A conveyor's castors sit partly outboard of its main beams, on foot plates that would bend upward without a brace. Design that brace, to stand crosswise 22 mm from the beam's tail end.

Take x outward from the beam's outer edge and z up from its underside. The beam is an 80 mm high channel, open outward, so it offers only the edges of two 4 mm flanges. On top of it stands a 48 mm pipe post, whose outside lies at x 4. The foot plate's top is at z -5.8 here, and its outer edge at x 69. Under the beam, the space from x -28 inward is taken.

The castor swivels about x 16 and its wheel trails by 40 mm. Count on 3 kN at the wheel. Two per machine makes 600 a year.

With the wheel swung outward, the load acts 16 + 40 = 56 mm outside the beam and turns the foot plate with 3 kN × 56 mm = 168 N m. An upright plate resists that far better than a thicker foot would.

I cut it from 5 mm S235 by laser and weld it on. At the beam's edge it is 85 mm high, so 168,000 / (5 × 85² / 6) = 28 MPa.

The inner edge is stepped by 4 mm at a height of 79 mm, so that it lies against both flanges and, above them, against the post up to 100 mm. The post thus shares the moment with the open channel.

Below, a 5.8 mm high toe runs 25 mm in under the beam and stops 3 mm short of the occupied space. The foot reaches 68 mm out, almost to the foot plate's edge, and the outer edge slopes from there up to the post.

The model, in CadQuery:

```python
"""Gusset, drawn flat: x outward from the beam's outer edge, y up from its underside (the brief's z), z through the thickness."""

import math
import cadquery as cq

INCLINE = 7.2
CHORD_H = 80
CHORD_W = 40
RAIL_D = 48
GUSSET_W, GUSSET_H, GUSSET_T, GUSSET_TIP, GUSSET_TOE, GUSSET_Y = 68, 100, 5, 4, 25, 22
WEDGE_THIN = 3


def sin(angle):
    return math.sin(math.radians(angle))


def cos(angle):
    return math.cos(math.radians(angle))


foot, post = -(WEDGE_THIN + GUSSET_Y * sin(INCLINE)) / cos(INCLINE), (RAIL_D - CHORD_W) / 2
gusset = (
    cq.Workplane("XY")
    # stepped, to lie against end post and chord
    .polyline([(-GUSSET_TOE, foot), (GUSSET_W, foot), (GUSSET_W, foot + GUSSET_TIP), (post + GUSSET_TIP, GUSSET_H), (post, GUSSET_H),
               (post, CHORD_H - 1), (0, CHORD_H - 1), (0, 0), (-GUSSET_TOE, 0)])
    .close()
    .extrude(GUSSET_T)
)

result = gusset
```
